This part joins a prosthetic socket to the alignment pyramid below it, and lets the fitter tilt the socket by 7° in any direction and lock it with a hex key. From the centre of the pyramid's 25 mm radius dome, the four-sided pyramid rises to 33.7 mm; it is 17 mm across at the top with 3.5 mm corner radii, 12 mm high, and its flanks lean in by 8° toward the root. Above, the socket's flat underside takes four M6 countersunk screws on a 36 mm square, entered from below; the joint carries 172 N·m, its four M8 set screws are tightened to 15 N·m, and we need 1,000 a year.

At 15 N·m an M8 set screw pushes with about 15 / (0.2 x 0.008) = 9.4 kN. Threads and walls must bear that beside the leg's moment, so I choose titanium grade 5.

A 90° cone sits on the dome and touches it on one ring at any tilt. The set screws lean by 8°, square to the flanks, and so pull the cone down onto the dome. The pocket is 30 mm wide: at 7° the pyramid's corner swings out to 14.6 mm, which leaves 0.4 mm. Its tip then stays 0.8 mm under the plate's face, at 35.5 mm.

The plate is 52 mm square and 5 mm thick. Under it the neck is scalloped at the four corners with 7 mm radii, so the countersunk screws go in between the set screws' lugs. Neck and seat are turned, plate and scallops milled, and the inclined threads cut in a jig.

The part in build123d (millimetres):

```python
"""Socket receiver."""

import math
from build123d import *

DOME_R = 25
DOME_FLAT_R = 12.5
PYRAMID_W = 17
PYRAMID_H = 12
PYRAMID_FLANK = 8
NECK_Z = math.sqrt(DOME_R**2 - DOME_FLAT_R**2)
PYRAMID_TOP = NECK_Z + PYRAMID_H
POCKET_D = 30
RECEIVER_Z = 17.2
RECEIVER_LIP_R = 19
GRIP_Z = 27.5
SET_SCREW_D = 8
SET_SCREW_MOUTH = 18.5
SET_SCREW_DEPTH = 14.5
GRIP_R = PYRAMID_W / 2 - (PYRAMID_TOP - GRIP_Z) * math.tan(math.radians(PYRAMID_FLANK))
SEAT = [(DOME_R * math.sqrt(2) - RECEIVER_Z, RECEIVER_Z), (POCKET_D / 2, DOME_R * math.sqrt(2) - POCKET_D / 2)]  # a 90 degree cone on the dome
PLATE_PITCH, PLATE_W, PLATE_R, PLATE_Z, PLATE_TOP, SCALLOP_D = 36, 52, 8, 30.5, 35.5, 14
CLEARANCE = {1.6: 1.8, 3: 3.4, 4: 4.5, 5: 5.5, 6: 6.6, 8: 9, 10: 11}
COUNTERSINK = 2.24
CLEAR_ABOVE = 1.5


def rounded_face(corners):
    """A face in the xy plane through corners (x, y) or (x, y, radius)."""
    ends = []
    for before, here, after in zip([corners[-1], *corners], corners, [*corners[1:], corners[0]]):
        p, r = Vector(*here[:2]), here[2] if len(here) > 2 else 0
        a, b = (Vector(*before[:2]) - p).normalized(), (Vector(*after[:2]) - p).normalized()
        half = math.acos(max(min(a.dot(b), 1), -1)) / 2
        ends.append((p + a * (r / math.tan(half)), p + (a + b).normalized() * (r / math.sin(half) - r), p + b * (r / math.tan(half))) if r else (p, None, p))
    edges = []
    for (start, middle, end), following in zip(ends, [*ends[1:], ends[0]]):
        if middle is not None:
            edges.append(Edge.make_three_point_arc(start, middle, end))
        if (following[0] - end).length > 1e-6:
            edges.append(Edge.make_line(end, following[0]))
    face = Face(Wire(edges))
    return face if face.normal_at().Z > 0 else -face


def polar(r, degrees):
    return r * math.cos(math.radians(degrees)), r * math.sin(math.radians(degrees))


def turned(outside, inside=None):
    """The half section of a round piece from its outlines (r, z), both rising. A third number is the radius of the arc that ends there, negative for a fillet."""
    inside = inside or [(0, outside[0][1]), (0, outside[-1][1])]
    edges = [Edge.make_line(outside[k][:2], inside[k][:2]) for k in (0, -1)]
    for line in (outside, inside):
        for a, b in zip(line, line[1:]):
            p, q = Vector(*a[:2]), Vector(*b[:2])
            if len(b) > 2:
                sag = b[2] * (1 - math.sqrt(1 - ((q - p).length / 2 / b[2]) ** 2))
                edges.append(Edge.make_three_point_arc(p, (p + q) / 2 + (q - p).normalized().cross(Vector(0, 0, 1)) * sag, q))
            else:
                edges.append(Edge.make_line(p, q))
    return Plane.XZ * Face(Wire(edges))


def drill(at, along, *stages, sink=0):
    """Cuts a hole into the piece in hand: stages of (diameter, depth), and a 90 degree countersink of that diameter."""
    outline, depth = [((sink or stages[0][0]) / 2, -CLEAR_ABOVE)], 0
    if sink:
        depth = (sink - stages[0][0]) / 2
        outline += [(sink / 2, 0), (stages[0][0] / 2, depth)]
    for k, (d, end) in enumerate(stages):
        outline += [(d / 2, depth)] * bool(k) + [(d / 2, end)]
        depth = end
    add(Plane(at, z_dir=along) * Solid.revolve(turned(outline), 360, Axis.Z), mode=Mode.SUBTRACT)


def corners(x, y):
    return [(a * x, b * y) for a, b in ((1, 1), (-1, 1), (-1, -1), (1, -1))]


SCREW_WAYS = [Vector(*polar(math.cos(math.radians(PYRAMID_FLANK)), way), -math.sin(math.radians(PYRAMID_FLANK))) for way in (0, 90, 180, 270)]
SCREW_TIPS = [Vector(*polar(GRIP_R, way), GRIP_Z) for way in (0, 90, 180, 270)]
UP = (0, 0, 1)
SET_SCREW_HOLES = [(tip + way * SET_SCREW_MOUTH, -way) for tip, way in zip(SCREW_TIPS, SCREW_WAYS)]


def tap_set_screws():
    for mouth, way in SET_SCREW_HOLES:
        drill(mouth, way, (SET_SCREW_D, SET_SCREW_DEPTH))


PLATE_SCREWS = corners(PLATE_PITCH / 2, PLATE_PITCH / 2)
PLATE_BLANK_R = 34
SOCKET_RECEIVER = [(RECEIVER_LIP_R, RECEIVER_Z), (20.5, 19.5), (23, PLATE_Z), (PLATE_BLANK_R, PLATE_Z), (PLATE_BLANK_R, PLATE_TOP)], [*SEAT, (POCKET_D / 2, PLATE_TOP)]


def scallop(way):
    """The room for a screw's head between two of the receiver's lugs."""
    near = (PLATE_PITCH - SCALLOP_D) / 2
    return Rot(0, 0, way) * rounded_face([(near, near, SCALLOP_D / 2), (PLATE_BLANK_R, near), (PLATE_BLANK_R, PLATE_BLANK_R), (near, PLATE_BLANK_R)])


with BuildPart() as receiver:
    revolve(turned(*SOCKET_RECEIVER), Axis.Z)
    with BuildSketch():
        RectangleRounded(PLATE_W, PLATE_W, PLATE_R)
    extrude(amount=PLATE_TOP + 1, mode=Mode.INTERSECT)
    extrude([scallop(way) for way in (0, 90, 180, 270)], PLATE_Z, mode=Mode.SUBTRACT)
    for x, y in PLATE_SCREWS:
        drill((x, y, PLATE_Z), UP, (CLEARANCE[6], PLATE_TOP - PLATE_Z), sink=COUNTERSINK * 6)
    tap_set_screws()

result = receiver.part
```
